- Bottom member along the front, and again along the rear, of a steel-framed cabinet for two solvent drums. It carries the drums to the feet.
- It runs between corner posts, 50 square, with faces 2,500 mm apart. Positions below are from the left post's face.
- Each post stands on a foot, 25 outside its face. A middle foot sits under the member at 1,630: a flat plate, on it a nut 24 across flats and 13 high, and an M16 screw rising 35.
- Sloping cross members, 50 square, meet its inner face at 338, 498, 1,108, 1,268 and 1,950. With both drums on their front rollers, the first four each press on the front member with 2,450 / 2 × 1,108 / 1,197 = 1,130 N.
- A level cross member meets it at 1,630. Uprights, 50 square, stand on it at 803 and 1,630, and are welded to a like tube above, which also runs from post to post.
- Indoors, 15 to 30 °C, solvent vapour.
- 120 a year, from a stainless fabrication shop.

The member has to span from the left foot to the middle one, 1,655 mm, and let the middle foot's nut and screw rise into it.

I saw it from 304 square tube, 50 × 50 × 2, and TIG-weld it between the posts. The posts, uprights and cross members are 50 square too, and this rail's ends are plain square cuts.

Taken as resting freely on those two feet, the front rail sees 2,260 × 522 − 1,130 × 160 = 999,000 N·mm. Over about 5,700 mm³ that is 175 MPa, against a yield of about 200 for 304. The rollers and scales, some 35 kg a drum, bring it to about 194, which is too near yield for the rail alone.

But the upright at 803 ties it at mid-span to the like tube above. The four loads bend the rail there as far as a single one of 2 × 1,130 × [363 × (3 × 1,655² − 4 × 363²) + 523 × (3 × 1,655² − 4 × 523²)] / 1,655³ = 3,250 N would, and the upper tube takes half of that, 1,620 N. This leaves the rail 999,000 − 1,620 / 2 × 522 = 576,000 N·mm, or 101 MPa, and about 112 with the rollers and scales. So the 2 mm wall holds, as long as that upright is welded all round at both ends.

The only hole is 30 mm, in the lower wall at 1,630. The nut measures 27.7 across its corners, so it passes with about 1 mm to spare all round and the foot plate lies flat on the tube. The screw's end stays 13 mm below the upper wall.

The hole is central in the tube's width, so one rail serves front and rear.

The part in build123d (millimetres):

```python
"""Base rail."""

from collections import namedtuple
from build123d import *

WIDTH, DEPTH, BASE, TOP = 2600, 1300, 100, 2100
TUBE, TUBE_WALL, TUBE_CORNER = 50, 2, 3
SKIN = 1.5
SILL, HEAD = 312, 1675  # bottom and top of the tall door openings
BAY_END, CONTROL_X, PARTITION = 1655, 2075, 750
MID = (TUBE + BAY_END) / 2
DECK, CEILING, EAVES = SILL - TUBE, HEAD + TUBE, TOP - TUBE
RIGHT, REAR = WIDTH - TUBE, DEPTH - TUBE
INSIDE = SKIN + TUBE  # inner face of a rail that lies behind a plinth or the column panel
BAY_W = BAY_END - TUBE
SIDES = (-1, 1)
STOP_RAIL_Z, SEAM_Z, PIPE_RAIL_Z = 870, 1240, 1550
PARTITION_W = (BAY_W - TUBE) / 2
PARTITION_XS = [MID + side * (TUBE + PARTITION_W) / 2 for side in SIDES]
MID_FOOT_X = BAY_END + TUBE / 2
CUT = Mode.SUBTRACT
FRAME = {
    "Base rail": (0, RIGHT - TUBE, [(TUBE, y, BASE) for y in (SKIN, REAR - SKIN)]),
    "Cross rail": (1, DEPTH - 2 * INSIDE, [(BAY_END, INSIDE, BASE)]),
    "Left front post": (2, TOP - BASE, [(0, 0, BASE)]),
    "Right front post": (2, TOP - BASE, [(RIGHT, 0, BASE)]),
    "Left rear post": (2, TOP - BASE, [(0, REAR, BASE)]),
    "Right rear post": (2, TOP - BASE, [(RIGHT, REAR, BASE)]),
    "Side rail": (1, REAR - TUBE, [(x, TUBE, z) for z in (BASE, DECK, EAVES) for x in (0, RIGHT)]),
    "Strut": (2, DECK - BASE - TUBE, [(x, y, BASE + TUBE) for x in (MID - TUBE / 2, BAY_END) for y in (SKIN, REAR - SKIN)]),
    "Front sill": (0, RIGHT - TUBE, [(TUBE, SKIN, DECK)]),
    "Rear sill": (0, RIGHT - TUBE, [(TUBE, REAR - SKIN, DECK)]),
    "Inner rail": (0, RIGHT - TUBE, [(TUBE, PARTITION, DECK)]),
    "Roof rail": (0, RIGHT - TUBE, [(TUBE, PARTITION, EAVES)]),
    "Pipe rail": (0, RIGHT - BAY_END - TUBE, [(BAY_END + TUBE, PARTITION, PIPE_RAIL_Z - TUBE / 2)]),
    "Bay rail": (1, PARTITION - INSIDE, [(BAY_END, INSIDE, z) for z in (DECK, EAVES)]),
    "Bay post": (2, TOP - SILL, [(BAY_END, SKIN, SILL)]),
    "Column post": (2, EAVES - SILL, [(CONTROL_X - TUBE, SKIN, SILL), *[(x, PARTITION, SILL) for x in (0, BAY_END, RIGHT)]]),
    "Rear post": (2, EAVES - SILL, [(BAY_END, REAR, SILL)]),
    "Centre post": (2, EAVES - SILL, [(MID - TUBE / 2, PARTITION, SILL)]),
    "Stop rail": (0, PARTITION_W, [(x - PARTITION_W / 2, PARTITION, STOP_RAIL_Z - TUBE / 2) for x in PARTITION_XS]),
    "Seam rail": (0, PARTITION_W, [(x - PARTITION_W / 2, PARTITION, SEAM_Z - TUBE / 2) for x in PARTITION_XS]),
    "Ceiling rail": (0, PARTITION_W, [(x - PARTITION_W / 2, PARTITION, HEAD) for x in PARTITION_XS]),
    "Transom": (0, BAY_W, [(TUBE, y, HEAD) for y in (0, REAR)]),
    "Mullion": (2, EAVES - CEILING, [(MID - TUBE / 2, 0, CEILING)]),
    "Control head rail": (0, RIGHT - CONTROL_X, [(CONTROL_X, SKIN, HEAD)]),
    "Bay head rail": (0, BAY_W, [(TUBE, 0, EAVES)]),
    "Column head rail": (0, RIGHT - BAY_END - TUBE, [(BAY_END + TUBE, SKIN, EAVES)]),
    "Rear head rail": (0, RIGHT - TUBE, [(TUBE, REAR, EAVES)]),
}


def member_box(name, k=0):
    axis, length, corners = FRAME[name]
    low = Vector(corners[k])
    return low, low + Vector([length if i == axis else TUBE for i in range(3)])


Drilling = namedtuple("Drilling", "d spots countersink", defaults=[0])


def member(name, *drillings):
    """Square tube about its middle. The holes go through one wall, and are placed as on the first copy."""
    axis, length, _ = FRAME[name]
    low, high = member_box(name)
    with BuildPart() as piece:
        with BuildSketch((Plane.YZ, Plane.ZX, Plane.XY)[axis]):
            RectangleRounded(TUBE, TUBE, TUBE_CORNER)
            RectangleRounded(TUBE - 2 * TUBE_WALL, TUBE - 2 * TUBE_WALL, TUBE_CORNER - TUBE_WALL, mode=CUT)
        extrude(amount=length / 2, both=True)
        for d, spots, countersink in drillings:
            with Locations(*[Pos(-(low + high) / 2) * spot for spot in spots]):
                if countersink:
                    CounterSinkHole(d / 2, countersink / 2, 2 * TUBE_WALL, counter_sink_angle=90)
                else:
                    Cylinder(d / 2, 5 * TUBE_WALL, mode=CUT)
    return piece.part


result = member('Base rail', Drilling(30, [Pos(MID_FOOT_X, SKIN + TUBE / 2, BASE)]))
```
